Two of these hold a sight glass on a transformer and also lead oil to it. Each goes into a steel stub with an M12 thread, 32 mm deep, from which the oil comes.

From the stub's outer face, the stack is:

| Layer | Thickness when tight | Hole |
|---|---|---|
| Rubber seal, 2 mm free | 1.6 mm | 15.2 mm |
| Frame | 6 mm | 16 mm |
| Oil space, edged by a 4 mm gasket | 3.2 mm | open |
| Toughened glass | 12 mm | 17 mm |
| Rubber seal, 2 mm free | 1.6 mm | 15.2 mm |

The seals are 24 mm across. Oil must pass from the stub into the oil space and nowhere else. However hard the fitter pulls, the rubber must be squeezed by 20% and the glass must not be crushed. At 30 kPa in the tank, each one carries about 120 N. Outdoor use, oil at up to 100 °C, 400 a year.

To protect the glass, tightening has to end on metal. The screw therefore has a 15 mm shank, 24.4 mm long, which is exactly the height of the squeezed stack. Its shoulder seats on the stub, and further torque adds nothing to the rubber or the glass.

It is turned from brass hexagon bar, 24 mm across flats, so the 7 mm head needs no milling and covers the outer seal. Brass cuts cleanly and doesn't rust in the weather.

A 5 mm bore runs up from the tip. A 3 mm hole crosses it 15.2 mm below the head, in the middle of the 3.2 mm oil space. The bore ends just above that, so no oil reaches the head.

The M12 end is 17.6 mm long, of which 15 mm is thread and the rest a relief groove, so that the shoulder can seat. The groove is the weakest section, at 49 mm²: 120 N gives 2.4 MPa there. Tightening loads it far more. At 10 N·m the thread pulls with about 4.2 kN, which is 85 MPa in the groove, and some 105 MPa with the twist. This brass yields at about 170 MPa, so at about 16 N·m. A harder pull spares the glass, but it stretches the groove and in the end breaks it. While it only stretches, the shoulder stays on the stub; once it breaks, nothing squeezes the seals, and they leak. So the screw as drawn misses the need that the rubber is squeezed however hard the fitter pulls. Both screws must therefore be tightened with a torque wrench, to 10 N·m.

The part in build123d (millimetres):

```python
"""Hollow screw. It leads the oil from the stub into the room behind the glass. Its shoulder seats on the stub, and so sets the seals' squeeze.
The underside of its head is on z = 0, and the stub's outer face is at z = -24.4."""

import math
from types import SimpleNamespace as Sizes
from build123d import *

SQUEEZED = 0.8  # flat gaskets are drawn free, and sit at this share of their thickness
FRAME_BACK = 6
GLASS_T = 12
GLASS_PAD_T = 4
BANJO_L, BANJO_SHANK_D, BANJO_AF, BANJO_HEAD, BANJO_BORE, BANJO_PORT_D, BANJO_SEAL_T = 42, 15, 24, 7, 5, 3, 2
BANJO_PORT = (BANJO_SEAL_T + GLASS_PAD_T / 2) * SQUEEZED + GLASS_T
BANJO_SHANK = (2 * BANJO_SEAL_T + GLASS_PAD_T) * SQUEEZED + GLASS_T + FRAME_BACK
METRIC = {
    4: Sizes(d=4, pitch=0.7, hole=4.5),
    5: Sizes(d=5, pitch=0.8),
    6: Sizes(d=6, pitch=1, af=10, head=4, nut=5.2, bore=6.4, outside=12, washer=1.6, hole=6.6),
    8: Sizes(d=8, pitch=1.25, af=13, head=5.3, nut=6.8, bore=8.4, outside=16, washer=1.6, hole=9),
    10: Sizes(d=10, pitch=1.5, af=16, head=6.4, nut=8.4, bore=10.5, outside=20, washer=2, hole=11),
    12: Sizes(d=12, pitch=1.75, af=18, head=7.5, nut=10.8, bore=13, outside=24, washer=2.5, hole=14),
    16: Sizes(d=16, pitch=2, af=24, head=10, nut=14.8, thin_nut=8, bore=17, outside=30, washer=3, hole=18),
    24: Sizes(d=24, pitch=3, af=36, nut=21.5, bore=25, outside=44, washer=4, hole=26),
    30: Sizes(af=46, nut=15),
    48: Sizes(af=75, nut=24),
}
M4, M5, M6, M8, M10, M12, M16, M24 = (METRIC[d] for d in (4, 5, 6, 8, 10, 12, 16, 24))
EDGE = 0.5


def outline(corners, plane=Plane.XY):
    """A face through corners (u, v), or (u, v, radius) where one is rounded."""
    turn = sum(a[0] * b[1] - b[0] * a[1] for a, b in zip(corners, [*corners[1:], corners[0]]))
    with BuildSketch(plane) as sketch:
        Polygon(*[c[:2] for c in (corners if turn > 0 else corners[::-1])], align=None)
        for u, v, radius in (c for c in corners if len(c) == 3):
            fillet(sketch.vertices().sort_by_distance((u, v, 0))[0], radius)
    return sketch.sketch


def half_section(corners):
    """The section (radius, height) of a piece that is round about Z."""
    return outline(corners, Plane.XZ)


def drill_point(d, angle=140):
    return d / 2 * math.tan(math.radians(90 - angle / 2))


def relief_of(d, pitch):
    """Root radius and width of the groove in which an outside thread ends."""
    return d / 2 - 0.75 * pitch, 1.5 * pitch


def threaded_end(d, pitch, tip, shoulder):
    """The corners of an outside thread, from its chamfered tip to the relief at its shoulder."""
    (root, width), way = relief_of(d, pitch), math.copysign(1, shoulder - tip)
    return [(root, tip), (d / 2, tip + way * (d / 2 - root)), (d / 2, shoulder - way * width), (root, shoulder - way * width), (root, shoulder)]


shank, bore, floor = BANJO_SHANK_D / 2, BANJO_BORE / 2, BANJO_PORT_D - BANJO_PORT
with BuildPart() as screw:
    with BuildSketch(Plane.XY.offset(-BANJO_L)):
        RegularPolygon(BANJO_AF / 2, 6, major_radius=False)
    extrude(amount=BANJO_L + BANJO_HEAD)
    revolve(half_section([(bore, -BANJO_L), *threaded_end(M12.d, M12.pitch, -BANJO_L, -BANJO_SHANK), (shank, -BANJO_SHANK),
                          (shank, 0), (BANJO_AF * 0.6, 0), (BANJO_AF * 0.6, BANJO_HEAD - 2),
                          (BANJO_AF / 2 - EDGE, BANJO_HEAD), (0, BANJO_HEAD), (0, floor + drill_point(BANJO_BORE)), (bore, floor)]),
            Axis.Z, mode=Mode.INTERSECT)
    with Locations(Plane.XZ.shift_origin((0, 0, -BANJO_PORT))):
        Hole(BANJO_PORT_D / 2)

result = screw.part
```
